- Holds one end of a wheel axle up against the leg of a magnetic carriage. It must come off from below to free the axle.
- Datum: axle centre, on the leg's flat joint face.
- Bush: 20.02 mm outside, half of it below the joint; its 3 mm oil hole points straight down at the middle of the leg's thickness.
- Leg: 12.5 mm thick along the axle, with M5 threads 24 mm to either side, 11.5 deep.
- The bush's flange bears on the inner side of leg and cap.
- The pipe may come within 39 mm of the axle centre.
- Load: about 140 N downward when the carriage is pulled off the pipe, and about 600 N in a drive snag.
- Slag, dust and occasional oiling. 2,000 a year.

A half disc of 35 mm radius stays 4 mm clear of the pipe and still leaves 25 mm of metal under the bush. I mill it from 6061-T6 flat bar, 12.5 mm thick to match the leg.

The half bore is 20 mm for a 20.02 mm bush, so tightening the cap nips the bush and stops it turning. Two 5.5 mm holes take M5 screws. Their 10 mm counterbores leave 10 mm under the heads, so an M5 × 20 screw enters the leg by 10 mm and the heads stay within the round outline.

A 3 mm hole runs up from the lowest point to the bush, for oiling without dismantling. Strength doesn't decide the size: even a snag's 600 N midway between screws 48 mm apart bends the drilled middle at under 8 MPa.

CAD program (build123d, mm):

```python
"""Axle cap."""

from collections import namedtuple
from math import sqrt
from build123d import *

Bore = namedtuple("Bore", "at along d depth tap thread pitch ream sink", defaults=(0, 0, 0, False, 0))
DOWN = (0, 0, -1)
SIDES = (-1, 1)
ON_BASE = (Align.CENTER, Align.CENTER, Align.MIN)
POINT = 0.3  # height of a 118 degree drill point, in diameters


def seat(at, along, across=None):
    """The place of a piece whose own z points along."""
    return Plane(origin=at, z_dir=along, x_dir=across).location


def half_section(outside, inside=()):
    """Half the section of a round piece, from rows of (diameter, z) or (diameter, z, radius of the arc that ends there)."""
    rows = [*outside, *reversed(inside or [(0, outside[0][1]), (0, outside[-1][1])])]
    points = [Vector(row[0] / 2, 0, row[1]) for row in rows]
    edges = []
    for a, b, row in zip(points, points[1:] + points[:1], rows[1:] + rows[:1]):
        if len(row) > 2:
            rise = row[2] - sqrt(row[2] ** 2 - (b - a).length ** 2 / 4)
            edges.append(Edge.make_three_point_arc(a, (a + b) / 2 + Vector(b.Z - a.Z, 0, a.X - b.X).normalized() * rise, b))
        elif (b - a).length > 1e-6:
            edges.append(Edge.make_line(a, b))
    return Face(Wire(edges))


def drill(bores):
    """Drills, reams, taps and countersinks the piece that is being built. Each hole is open from 0.5 before its start."""
    tools = []
    for b in bores:
        rows = [(b.sink, -0.5), (b.sink, 0), (b.d, (b.sink - b.d) / 2)] if b.sink else [(b.tap or b.d, -0.5)]
        rows += [(b.tap, b.thread), (b.d, b.thread)] if b.tap else []
        rows += [(b.d, b.depth), (0, b.depth + POINT * b.d)]
        tools.append(seat(b.at, b.along) * Solid.revolve(half_section(rows), 360, Axis.Z))
    if tools:
        add(tools, mode=Mode.SUBTRACT)


def barrel(at, along, d, length, mode=Mode.ADD):
    with Locations(seat(at, along)):
        Cylinder(d / 2, length, align=ON_BASE, mode=mode)


BUSH_D = 20
LEG_IN = 60
OIL_HOLE_D = 3
BODY_W = 145
CAP_R, CAP_SCREW_X, CAP_GRIP, CAP_SINK_D = 35, 24, 10, 10
CAP_T = BODY_W / 2 - LEG_IN
CAP_HOLES = [Bore((s * CAP_SCREW_X, 0, 0), DOWN, 5.5, CAP_GRIP + 2) for s in SIDES] + [Bore((0, 0, -BUSH_D / 2 + 0.3), DOWN, OIL_HOLE_D, CAP_R - BUSH_D / 2 + 1)]

with BuildPart() as cap:
    with BuildSketch(Plane.XZ):
        Circle(CAP_R)
        Circle(BUSH_D / 2, mode=Mode.SUBTRACT)
    extrude(amount=CAP_T / 2, both=True)
    split(bisect_by=Plane.XY, keep=Keep.BOTTOM)
    drill(CAP_HOLES)
    for s in SIDES:
        barrel((s * CAP_SCREW_X, 0, -CAP_GRIP), DOWN, CAP_SINK_D, CAP_R, Mode.SUBTRACT)

result = cap.part
```
